Please design the housing round the last gear of a robot wrist. z runs from its rear face toward the tool.

It stands on a flat carrier, whose Ø50 recess takes the rear 3.5 mm of the toothed ring and so centres the housing. Inside, from the rear: a toothed ring Ø50 that seats at z = 2.5, held by six M3 screws on Ø44 from behind; a turning cup Ø35.6 up to z = 21; a turning ring Ø43.5 from z = 22 to 25; and a crossed roller bearing, outside Ø51, from z = 25 to 30.

A clamping ring Ø65.5 presses on the bearing from the front, at z = 30; its rim reaches back round the bearing, with its rear face at z = 29. Ten M2.5 screws on Ø59.3 pass through it and the housing into the carrier, 45° to 135° above and below. Four shorter ones, at 78.75° and every 90° on, hold ring and housing together.

Up to z = 16 the forearm's legs leave only 59 across, at 0° and 180°; beyond, 71. Peak torque 23 N m, peak tilting moment 37 N m. 1,500 a year.

All the seats are round and share an axis, so the housing is turned from 6061 bar, then drilled and given flats on the mill. It is anodised black with the seats masked.

The outside is Ø65.5, like the clamping ring. That is too wide for the legs, so flats 54 apart run from the rear to z = 19.5. The long screws stay within 22.5 mm of the middle and miss them. Two of the short ones stand over the flats, so their threads are only 6 deep and end in full material.

The bore steps with its contents: Ø50 for the toothed ring, Ø38 round the cup, Ø47 round the turning ring, and Ø51 for the bearing. Each moving part keeps over 1 mm all round.

The front face ends at z = 28.9, 0.1 short of the clamping ring. The screws therefore pull the ring onto the bearing and not onto the housing.

The part in build123d (millimetres):

```python
"""J6 housing. Here z counts from the wrist's centre, 36.5 behind the housing's rear face.
The adapter is the carrier, the circular spline the toothed ring, and the retainer the turning ring."""

import math
from typing import NamedTuple
from build123d import *

X, Y, Z = Vector(1, 0, 0), Vector(0, 1, 0), Vector(0, 0, 1)
LEFT, RIGHT = 1, -1


def at(x, y, z, way=Z):
    """A place whose own z points the given way."""
    return Location(Plane((x, y, z), x_dir=Y if abs(way.X) > 0.5 else X, z_dir=way))


def polar(radius, degrees):
    return radius * math.cos(math.radians(degrees)), radius * math.sin(math.radians(degrees))


def circle(place, pcd, count, start=0):
    return [place * Pos(*polar(pcd / 2, start + 360 * k / count)) for k in range(count)]


class Spot(NamedTuple):
    """Round flats: all is cleared from each place up to height."""
    places: list
    d: float
    height: float


class Pocket(NamedTuple):
    """A flat with round corners, cleared from its place up to height."""
    place: Location
    length: float
    width: float
    radius: float
    height: float


class Bore(NamedTuple):
    """A seat, from its mouth down, with a lead-in chamfer."""
    place: Location
    d: float
    depth: float
    lead: float = 0.5


class Holes(NamedTuple):
    places: list
    d: float
    depth: float


class Threads(NamedTuple):
    """Tapped holes; blind ones are drilled three pitches deeper."""
    places: list
    m: float
    depth: float
    through: bool = False


PITCH = {2.5: 0.45, 3: 0.5, 4: 0.7, 5: 0.8, 6: 1, 8: 1.25, 10: 1.5, 12: 1, 16: 1.5}  # M12 and M16 are fine threads
CLEAR = {2.5: 3, 3: 3.4, 4: 4.5, 5: 5.5, 6: 6.6, 8: 9}
J6_BEARING = (40, 51, 5)
WRIST_W = 54
WRIST_FRONT = 26
ADAPTER_T = 10.5
RING_D = 65.5
RING_PCD = 59.3
RING_Z = 65.5
NECK_Z = 56
RING_LONG = [side * turn for side in (1, -1) for turn in (45, 67.5, 90, 112.5, 135)]  # these screws reach into the adapter
RING_SHORT = [78.75 + 90 * k for k in range(4)]
CUP_D = 50
CUP_PCD = 44
CUP_LENGTH = 18.5
CUP_ROOM = 1
RETAINER = (43.5, 3)
PINCH = 0.1  # gap under each of the bearing's two clamping rings; the bearing may be 0.075 under its width
J6_BEARING_Z = 61.5
CUP_END = J6_BEARING_Z - RETAINER[1] - CUP_ROOM
CUP_Z = CUP_END - CUP_LENGTH  # the circular spline's seat
HOUSING_Z = WRIST_FRONT + ADAPTER_T  # a film of liquid gasket closes this joint
HOUSING_FACE = RING_Z - PINCH
HOUSING_HOLES = Holes([at(*polar(RING_PCD / 2, turn), HOUSING_FACE) for turn in RING_LONG], CLEAR[2.5], HOUSING_FACE - HOUSING_Z)
HOUSING_RING = Threads([at(*polar(RING_PCD / 2, turn), HOUSING_FACE) for turn in RING_SHORT], 2.5, 6)
HOUSING_CUP = Threads(circle(at(0, 0, CUP_Z, -Z), CUP_PCD, 6), 3, 7)
HOUSING_BORES = (38, 47)  # round the cup, and round the retainer


def outline(corners, plane=Plane.XY):
    """A face from (x, y) or (x, y, corner radius)."""
    with BuildSketch(plane) as sketch:
        Polygon(*[c[:2] for c in corners], align=None)
        for x, y, radius in (c for c in corners if len(c) > 2):
            fillet(sketch.vertices().sort_by_distance((x, y, 0))[0], radius)
    return sketch.sketch


def block(x, y, z):
    """A box between two values of each coordinate."""
    return Solid.make_box(abs(x[1] - x[0]), abs(y[1] - y[0]), abs(z[1] - z[0]), Plane((min(x), min(y), min(z))))


def rod(place, d, low, high):
    """A cylinder along the z of place."""
    return Solid.make_cylinder(d / 2, high - low, Plane(place * Pos(0, 0, low)))


def turned(profile):
    """A solid of revolution about z from (radius, z)."""
    with BuildPart() as body:
        revolve(outline(profile, Plane.XZ), Axis.Z)
    return body.part


def tool_of(feature):
    """The solids that a machined feature takes away."""
    if isinstance(feature, Spot):
        return [rod(p, feature.d, 0, feature.height) for p in feature.places]
    if isinstance(feature, Holes):
        return [rod(p, feature.d, -feature.depth, 0) for p in feature.places]
    if isinstance(feature, Bore):
        r, lead = feature.d / 2, feature.lead
        return [feature.place * turned([(0, 0), *([(r + lead, 0)] if lead else []), (r, -lead), (r, -feature.depth), (0, -feature.depth)])]
    if isinstance(feature, Pocket):
        with BuildPart() as room:
            with BuildSketch(Plane(feature.place)):
                if 2 * feature.radius < feature.width:
                    RectangleRounded(feature.length, feature.width, feature.radius)
                else:
                    SlotOverall(feature.length, feature.width)
            extrude(amount=feature.height)
        return [room.part]
    r, depth, pitch = feature.m / 2, feature.depth, PITCH[feature.m]
    pilot = [] if feature.through else [(r - pitch / 2, -depth), (r - pitch / 2, -depth - 3 * pitch)]
    hole = turned([(0, 0), (r, 0), (r, -depth), *pilot, (0, -depth - 3 * pitch * bool(pilot))])
    return [p * hole for p in feature.places]


def cut(*features):
    """Takes machined features out of the part that is being built."""
    for feature in features:
        add(tool_of(feature), mode=Mode.SUBTRACT)


def ring(profile):
    """The same as turned, added to the part that is being built."""
    add(turned(profile))


def housing_outline():
    r, cup, room, seat = RING_D / 2, HOUSING_BORES[0] / 2, HOUSING_BORES[1] / 2, J6_BEARING[1] / 2
    return [(CUP_D / 2 + 0.3, HOUSING_Z), (r, HOUSING_Z), (r, HOUSING_FACE), (seat + 0.3, HOUSING_FACE), (seat, HOUSING_FACE - 0.3), (seat, J6_BEARING_Z), (room, J6_BEARING_Z),
            (room, CUP_END), (cup, CUP_END), (cup, CUP_Z), (CUP_D / 2, CUP_Z), (CUP_D / 2, HOUSING_Z + 0.3)]


with BuildPart() as part:
    ring(housing_outline())
    for side in (LEFT, RIGHT):  # flats that pass between the forearm's legs
        add(block((side * WRIST_W / 2, side * RING_D), (-RING_D, RING_D), (HOUSING_Z, NECK_Z)), mode=Mode.SUBTRACT)
    cut(HOUSING_HOLES, HOUSING_RING, HOUSING_CUP)

result = part.part
```
